This body encloses a four-pole, 400 V surge protector on a 35 mm rail, with poles at y ±9 and ±27 from the rail's centre and heights from its back (lips' face z 7.5). From below it takes terminals with roofs to z 40.5 (43 at their outer ends), wire guides 15 wide with mouths 13.9 × 10 at z 37.2, a neutral bar 5 wide along x 0 with its top at z 10.2 where it passes between poles, and an 87.2 × 69.6 insert, barbed five a side (z 8.7, middle one 13) and three an end (z 11.5); from above, plugs standing at z 23, 40 long with a 45 nose, fins 1.8 thick to x ±26.4, blades 7 × 0.8 at x 12.5, y −2.2 and x −12.5, y 4.6 from each pole, and a key 8.4 × 3 at x 3 (last pole −3), y −4.8. Paired release buttons, 7 × 13.8 together, move 5.8 at x 32.6 on every pole and x −32.6 on the last, above wire entries in the end faces; a 12 wide latch at y −9 draws 2.3. Limits are 72 wide, shoulders at z 51.5, 6.3 creepage between poles; 100,000 a year.

One moulding in flame-retardant PA6-GF30 can insulate, guide and hold everything, if it is open below so that a single core forms all the chambers. At the open bottom the sides are about 1 mm and the ends 1.2 mm thick, and 0.5° of draft thickens them upwards.

Partitions, 1.8 mm thick at the root, run down between the poles to z 14.5 and lengthen the surface path from one to the next. The plug bay has a 1.3 mm floor, slotted 0.8 mm larger than the blades, and 1.6 mm end walls. Slots for the fins have tapered mouths, so a plug finds its way in.

Ribs under the shoulders guide the buttons through their stroke and centre what lies behind the wire entries. Windows through the thin walls catch the insert's barbs, so no screws are needed. Two teeth on the end wall stop the latch at 2.3 mm.

The shoulders end at z 51.2, 0.3 mm under the limit. The left shoulder is stepped down at the first pole, and small holes over the terminals admit a test probe.

The model, in CadQuery:

```python
"""Housing."""

import math

import cadquery as cq

DRAFT, PLAY, WALL, RIB = 0.5, 0.2, 1.3, 1.2  # the small radii in the mouldings' inside corners are left out
RAIL_H = 7.5
RECESS_X, CATCH_X, SOLE = 17.7, 16, 2
LENGTH, PITCH, SIDE_WALL = 90, 18, 1
WIDTH = 4 * PITCH
END, SIDE = LENGTH / 2, WIDTH / 2
POLES = [(i - 1.5) * PITCH for i in range(4)]
BORDERS = [-PITCH, 0, PITCH]
TERMINALS = [(1, y) for y in POLES] + [(-1, POLES[3])]
COVER_Z = RAIL_H + 44  # DIN 43880: only the nose passes the board's cover
SHOULDER, BEVEL_X, BEVEL_Z, CEILING = COVER_Z - 0.3, 40, 46.5, 49.8
BAY_W, BAY_Z, BAY_WALL, LEDGE_Z = 40.7, 23, 1.6, 41.5
STEP_X, STEP_Z, STEP_WALL, WELL_Z = -29.4, 37, 1.8, 28
ENTRY_W, ENTRY_Z = 14.4, (31.5, 42.5)
PROBE_X, PROBE_D = 38.5, 2.4
SLIT_X, SLIT_Z, LABEL, LABEL_DEPTH, LABEL_AT, MARK_Z, PIP_Z = (23.8, 25.1), (46, 49), (14.6, 3.2), 0.1, (27.2, 4.5), 13, 15.6
SIDE_SNAPS = [(-41.2, 8.7, 3), (-25.6, 8.7, 3.3), (0, 13, 4.4), (25.6, 8.7, 3.3), (41.2, 8.7, 3)]  # x, z, width
SNAP_H, END_SNAP, END_SNAP_Z = 2.4, 3.6, 11.5
PLATE_Z = 9
PARTITION_Z = 14.5
APRON_Z = 24.5
BAR_T = 1.2
SPINE_W = 5
ROOF_Z = 39.3
ROOF_TOP = ROOF_Z + BAR_T
GUIDE_W = 15
PUSHER_X = 32.6
PUSHER_Y = 3.5
PUSHER_L = 7
PUSHER_W = 6.8
BLADE_X = 12.5
BLADE_W = 7
BLADE_T = 0.8
LATCH_Y = POLES[1]
LATCH_Z = 5.1
TOOTH_Y = (5.1, 8.5)
CAP_L = 40
NOSE = 45
FIN_X, FIN_W, KEEL_X, LEAD = 26.4, 1.8, 20.8, 1.2
DISC_T = 4
BACK_Y = 4.6
DISC_Y = BACK_Y - BLADE_T / 2 - DISC_T
WEB_Y = DISC_Y - BLADE_T - RIB
FRONT_Y = WEB_Y - BLADE_T / 2  # the phase blade lies 6.3 inside the plug's flank, for creepage
CODE_X = (3, 3, 3, -3)
CODE_Y = -4.8
CODE_W = 8.4
CODE_T = 3


def span(middle, size):
    return middle - size / 2, middle + size / 2


def sided(sign, pair):
    return sign * pair[0], sign * pair[1]


def block(way, x, y, z, taper=DRAFT):
    """A rib or pocket in the open part. Along `way` it narrows from the first limit to the second."""
    u, v, (root, tip) = {"x": (y, z, x), "z": (x, y, z)}[way]
    width, depth, height = abs(u[1] - u[0]), abs(v[1] - v[0]), abs(tip - root)
    inset = height * math.tan(math.radians(taper))
    sign = 1 if tip > root else -1
    # the wedge narrows along the plane's own y
    if way == "x":
        plane = cq.Plane((root, sum(y) / 2, sum(z) / 2), (0, 1, 0), (0, 0, -sign))
    else:
        plane = cq.Plane((sum(x) / 2, sum(y) / 2, root), (1, 0, 0), (0, -sign, 0))
    return cq.Workplane(plane).wedge(
        width, height, depth, inset, inset, width - inset, depth - inset, centered=(True, False, True)
    )


def base_profile():
    """The base from the side, with the recess for the rail and the fixed hook, in which one lip wedges."""
    flank = [(34, SOLE), (42, 2.8), (END, RAIL_H), (END, BEVEL_Z), (BEVEL_X, SHOULDER)]
    points = [(RECESS_X, RAIL_H), (RECESS_X, SOLE), *flank, *[(-x, z) for x, z in reversed(flank)],
              (-CATCH_X, SOLE), (-CATCH_X, 5.7), (-RECESS_X, 6.6), (-RECESS_X, RAIL_H)]
    return cq.Workplane("XZ", origin=(0, SIDE, 0)).polyline(points).close()


def housing_room():
    """The hollow of the housing, open below: a chamber for each pole"""
    inside_y = span(0, WIDTH - 2 * SIDE_WALL)
    room = block("z", span(0, LENGTH - 2 * RIB), inside_y, (0, CEILING))
    room = room.faces(">Z").edges("<X or >X").chamfer(4.3)
    room = room.union(block("z", span(0, LENGTH + 2), inside_y, (0, RAIL_H)))
    # walls of the plug bay and of the well in the left shoulder
    room = room.cut(block("z", span(0, BAY_W + 2 * BAY_WALL), span(0, WIDTH), (LEDGE_Z, BAY_Z - WALL)))
    room = room.cut(block("z", span(0, NOSE + 0.5 + 2 * WALL), span(0, WIDTH), (SHOULDER, ROOF_TOP)))
    room = room.cut(block("z", (-END, STEP_X + WALL), (-SIDE, BORDERS[0]), (SHOULDER, WELL_Z - WALL)))
    for y in POLES:
        room = room.cut(block("z", span(0, 2 * (FIN_X + 0.6 + RIB)), span(y, FIN_W + 0.6 + 2 * RIB), (SHOULDER, ROOF_TOP)))
    # partitions, each with a foot on the neutral bar
    for y in BORDERS:
        room = room.cut(block("z", span(0, LENGTH), span(y, 1.8), (CEILING, PARTITION_Z)))
        room = room.cut(block("z", span(0, SPINE_W + 0.6), span(y, 1.8), (CEILING, PLATE_Z + BAR_T)))
    # ribs that guide the pushers' heads through their stroke, and centre the wire guides
    for s, y in TERMINALS:
        for k, bottom in ((-1, ROOF_TOP), (1, ROOF_TOP + 2)):
            rib_x = s * (PUSHER_X + k * (PUSHER_L / 2 + PLAY + RIB / 2))
            room = room.cut(block("z", span(rib_x, RIB), span(y, PITCH), (CEILING, bottom)))
            room = room.cut(block("z", span(s * PUSHER_X, 1.4), (y + k * (PUSHER_W + 0.3), y + k * (PITCH / 2 + 0.3)), (CEILING, ROOF_TOP)))
            room = room.cut(block("z", span(s * 39, 1.4), (y + k * (GUIDE_W / 2 + 0.1), y + k * (PITCH / 2 + 0.3)), (CEILING, APRON_Z)))
    return room


housing = (
    base_profile()
    .extrude(WIDTH)
    .edges("|Y")
    .filter(lambda e: e.Center().z < 3 or e.Center().z > BEVEL_Z - 0.1)
    .fillet(1.2)
)
# plug bay, with a slot at each end for the plug's fin
housing = housing.cut(block("z", span(0, BAY_W), span(0, WIDTH + 2), (LEDGE_Z, BAY_Z)))
housing = housing.cut(block("z", span(0, NOSE + 0.5), span(0, WIDTH + 2), (SHOULDER, LEDGE_Z)))
for y in POLES:
    for s in (-1, 1):
        housing = housing.union(block("z", sided(s, (BAY_W / 2, NOSE / 2 + 1)), span(y, FIN_W + 3), (LEDGE_Z, SHOULDER - 1)))
        housing = housing.cut(block("z", sided(s, (CAP_L / 2 - 1, KEEL_X + 0.3)), span(y, FIN_W + 0.6), (LEDGE_Z, BAY_Z)))
    housing = housing.cut(block("z", span(0, 2 * (FIN_X + 0.3)), span(y, FIN_W + 0.6), (SHOULDER, LEDGE_Z)))
    # lead-ins at the slots' mouths
    housing = housing.cut(block("z", span(0, NOSE + 0.4), span(y, FIN_W + 2), (SHOULDER - 1, SHOULDER - 1 - LEAD), taper=32))
    housing = housing.cut(block("z", span(0, BAY_W + 2 * LEAD), span(y, PITCH / 2), (SHOULDER - 1, SHOULDER - 1 - LEAD), taper=45))
# step, and the well behind its wall
housing = housing.cut(block("z", (-END - 1, STEP_X), (-SIDE + STEP_WALL, BORDERS[0] - 0.5), (SHOULDER, WELL_Z)))
housing = housing.cut(block("z", (-END - 1, STEP_X), (-SIDE - 1, -SIDE + 3), (SHOULDER, STEP_Z)))
housing = housing.cut(housing_room())
# two teeth that end the latch's draw
for k in (-1, 1):
    housing = housing.union(block("z", (END - RIB, END), [LATCH_Y + k * y for y in TOOTH_Y], (RAIL_H, LATCH_Z - PLAY), taper=0))
# pusher windows, probe holes and wire entries
housing = housing.cut(
    cq.Workplane("XY", origin=(0, 0, CEILING))
    .pushPoints([(s * PUSHER_X, y) for s, y in TERMINALS])
    .rect(PUSHER_L + 2 * PLAY, 2 * PUSHER_W + 0.6)
    .extrude(SHOULDER - CEILING)
)
housing = housing.cut(
    cq.Workplane("XY", origin=(0, 0, SHOULDER))
    .pushPoints([(s * (PROBE_X - 1.5), y - PUSHER_Y) for s, y in TERMINALS])
    .slot2D(3 + PROBE_D, PROBE_D)
    .extrude(CEILING - SHOULDER - 1)
)
housing = housing.cut(
    cq.Workplane("XY", origin=(0, 0, SHOULDER))
    .pushPoints([(s * PROBE_X, y - PUSHER_Y) for s, y in TERMINALS])
    .circle(PROBE_D / 2)
    .extrude(ROOF_TOP - SHOULDER)
)
for s, y in TERMINALS:
    housing = housing.cut(block("x", sided(s, (END, END - 2)), span(y, ENTRY_W), ENTRY_Z))
# blade slots and coding holes
slots = cq.Workplane("XY", origin=(0, 0, BAY_Z))
for y, code in zip(POLES, CODE_X):
    slots = (
        slots.moveTo(BLADE_X, y + FRONT_Y).rect(BLADE_W + 0.8, BLADE_T + 0.8)
        .moveTo(-BLADE_X, y + BACK_Y).rect(BLADE_W + 0.8, BLADE_T + 0.8)
        .moveTo(code, y + CODE_Y).rect(CODE_W + 2 * PLAY, CODE_T + 0.8)
    )
housing = housing.cut(slots.extrude(-WALL))
for s in (-1, 1):
    # snap windows in the sides and ends, and the slit under the right shoulder
    windows = cq.Workplane("XZ", origin=(0, -s * SIDE, 0))
    for x, z, width in SIDE_SNAPS:
        windows = windows.moveTo(x, z).rect(width, SNAP_H)
    windows = windows.moveTo(sum(SLIT_X) / 2, sum(SLIT_Z) / 2).rect(SLIT_X[1] - SLIT_X[0], SLIT_Z[1] - SLIT_Z[0])
    housing = housing.cut(windows.extrude(-s * 2.5))
    housing = housing.cut(
        cq.Workplane("YZ", origin=(s * END, 0, 0))
        .pushPoints([(y, END_SNAP_Z) for y in BORDERS])
        .rect(END_SNAP, END_SNAP)
        .extrude(-s * 1.5)
    )
# label field; two shallow marks and three pips on the right end
housing = housing.cut(
    cq.Workplane("XZ", origin=(0, -SIDE, 0)).pushPoints([LABEL_AT]).slot2D(*LABEL).extrude(-LABEL_DEPTH)
)
housing = housing.cut(
    cq.Workplane("YZ", origin=(END, 0, 0))
    .pushPoints([(POLES[0], MARK_Z), (POLES[3], MARK_Z)])
    .rect(11, 1)
    .extrude(-0.3)
)
housing = housing.cut(
    cq.Workplane("YZ", origin=(END, 0, 0))
    .pushPoints([(y, PIP_Z) for y in (2 - SIDE, 0, SIDE - 2)])
    .circle(0.6)
    .extrude(-0.3)
)

result = housing
```
